This part carries one trailing wheel of a mower and swivels without end. Measure from the ground under the swivel axis, z up, y forward.

- Swivel: a plain bore Ø8.2 from z 88.5 to 112. Above it a cap is pinned to the part's top end at z 126, by a 2.5 mm cross pin along x at z 122.5.
- Wheel: Ø70, 38 mm wide, centred at x 0. Its axle is along x at y −21, z 35.
- Two bearings of 8 mm bore sit at x ±6 to ±11, each held outside by a push-on washer 1.3 mm thick.
- Below the bore the part must swing inside a 60 mm radius.

The wheel load is 14 N at rest; design for 60 N upward at the tyre. Wet grass, fertiliser, no maintenance. A magnet switch works nearby, so the part should be non-magnetic. Two per mower, 60,000 a year.

Bore and bearings both take 8 mm, so one Ø8 rod can be stem, arm and axle with no joint. Stainless steel 304 resists wet grass and is practically non-magnetic.

The rod comes down the swivel axis, turns sideways at z 76, runs down and back beside the wheel, and turns in through it as the axle. Three bends, all with an 11 mm centreline radius, need only one bending tool. The side leg is 32.5 mm off centre. The axle is then straight from 2.5 mm outside the wheel's face, and the upper bar clears the tyre by 7 mm. The free end stops at x 16, enough for bearing and washer.

The highest moment is in the bend at the top of the side leg, 36.5 mm from the line of the load: 60 × 36.5 / 50.3 = 44 MPa, far below yield. The only other operation is the Ø2.5 cross hole.

CAD program (FreeCAD, mm):

```python
"""Caster arm."""

import FreeCAD as App
import Part
from FreeCAD import Vector

TRAIL = 21
CASTER_R = 35
ROD_D, ROD_BEND, ARM_REACH, ARM_Z = 8, 11, 32.5, 76
STEM_TOP_Z = 126
STEM_PIN_Z = 122.5
STEM_PIN = 2.5
AXLE_END = 16


def rod(start, way, d, length):
    return Part.makeCylinder(d / 2, length, start, way)


ARM_PATH = [
    Vector(0, 0, STEM_TOP_Z),
    Vector(0, 0, ARM_Z),
    Vector(-ARM_REACH, 0, ARM_Z),
    Vector(-ARM_REACH, -TRAIL, CASTER_R),
    Vector(AXLE_END, -TRAIL, CASTER_R),
]

# Every corner is square, so each bend starts and ends ROD_BEND from its corner
pieces = []
start = ARM_PATH[0]
for corner, after in zip(ARM_PATH[1:], ARM_PATH[2:]):
    way_in = (corner - start).normalize()
    way_out = (after - corner).normalize()
    bend_start = corner - way_in * ROD_BEND
    pieces.append(rod(start, way_in, ROD_D, (bend_start - start).Length))

    section = Part.Face(Part.Wire(Part.makeCircle(ROD_D / 2, bend_start, way_in)))
    centre = bend_start + way_out * ROD_BEND
    pieces.append(section.revolve(centre, way_in.cross(way_out), 90))
    start = corner + way_out * ROD_BEND

end = ARM_PATH[-1]
pieces.append(rod(start, end - start, ROD_D, (end - start).Length))

arm = pieces[0].multiFuse(pieces[1:]).removeSplitter()
arm = arm.cut(rod(Vector(-ROD_D, 0, STEM_PIN_Z), Vector(1, 0, 0), STEM_PIN, 2 * ROD_D))

result = arm
Part.show(result)
```
